Insulate the top of a chilled water tank at about 5 °C in a 25 °C room. Service staff must be able to lift the piece straight off with the pipes still connected.

Datum: tank axis, underside of the tank's lid z = 0. The lid's rim is 198.4 mm across at z = -7 and 198 mm at z = 2, its top face. Foam round the tank, 232 mm across at its top, ends at z = -7.5, and yours continues it.

A 16 mm square elbow stands at x = 50 and its arm leaves toward +x with its underside at z = 24.5; the tube then turns down at x = 144. A 9 mm hose rises at x = -65 to z = 44, leaves toward -x and turns down at x = -135. A 2 mm air hole at x = -81 must stay open. The lid's lifting tab, 16 mm wide, runs toward +x as far as x = 128. Volume is 20,000 a year.

A thick, light piece with no load is a job for steam-moulded polystyrene bead. I put 22 mm of it over the lid. At 20 K that leaks roughly 0.035 × 0.031 × 20 / 0.022, about 1 W, not counting the openings. Its top at z = 24 stays just under the elbow's arm.

The pipes leave sideways above the foam, so plain holes would trap it. Two slots 22 mm wide run from beside each pipe right out to the edge, and the piece lifts past both. The +x slot starts at x = 37, 5 mm clear of the elbow, and also makes room for the lid's tab. The other starts at x = -52 and leaves the air hole open.

Underneath, a recess 197.2 mm across presses on the lid's rim with about 0.6 mm of squeeze a side, which holds it without fasteners. The outside is 232 mm, flush with the foam below.

CAD program (OpenSCAD, mm):

```openscad
// Foam top.

$fn = 96;

DRAFT = 0.6;
SLOPE = tan(DRAFT);
TANK_Z = 1040;
TANK_H = 158;
TANK_RIM = 194;
LID_Z = TANK_Z + TANK_H;
LID_T = 2;
SKIRT_Z = -7;
FOAM_D = 235;
SLEEVE_TOP = LID_Z + SKIRT_Z - 0.5;
FOAM_TOP = LID_Z + 24;
NOZZLE_X = 50;
VENT_X = -65;

bottom = SLEEVE_TOP - LID_Z;
height = FOAM_TOP - SLEEVE_TOP;
outer_r = (FOAM_D - 3) / 2;
recess_r = (TANK_RIM + 3.2) / 2;
recess_h = LID_Z + LID_T - SLEEVE_TOP;

slot_l = FOAM_D / 2;
slot_w = 22;
slot_r = 6;
eps = 0.01;

// A drafted round, with a drafted recess over the tank's rim
module top() {
    rotate_extrude($fn = 360)
        polygon([
            [recess_r, bottom],
            [outer_r, bottom],
            [outer_r - height * SLOPE, bottom + height],
            [0, bottom + height],
            [0, bottom + recess_h],
            [recess_r - recess_h * SLOPE, bottom + recess_h],
        ]);
}

// A round-cornered slot that narrows upwards
module slot() {
    hull()
        for (x = [-1, 1], y = [-1, 1])
            translate([x * (slot_l / 2 - slot_r), y * (slot_w / 2 - slot_r), -eps])
                cylinder(
                    h = height + 2 * eps,
                    r1 = slot_r + eps * SLOPE,
                    r2 = slot_r - (height + eps) * SLOPE
                );
}

difference() {
    top();

    // Open to the rim, so that it lifts off past the elbow, the supply tube and the vent hose.
    for (x = [NOZZLE_X - 13 + FOAM_D / 4, VENT_X + 13 - FOAM_D / 4])
        translate([x, 0, bottom])
            slot();
}
```
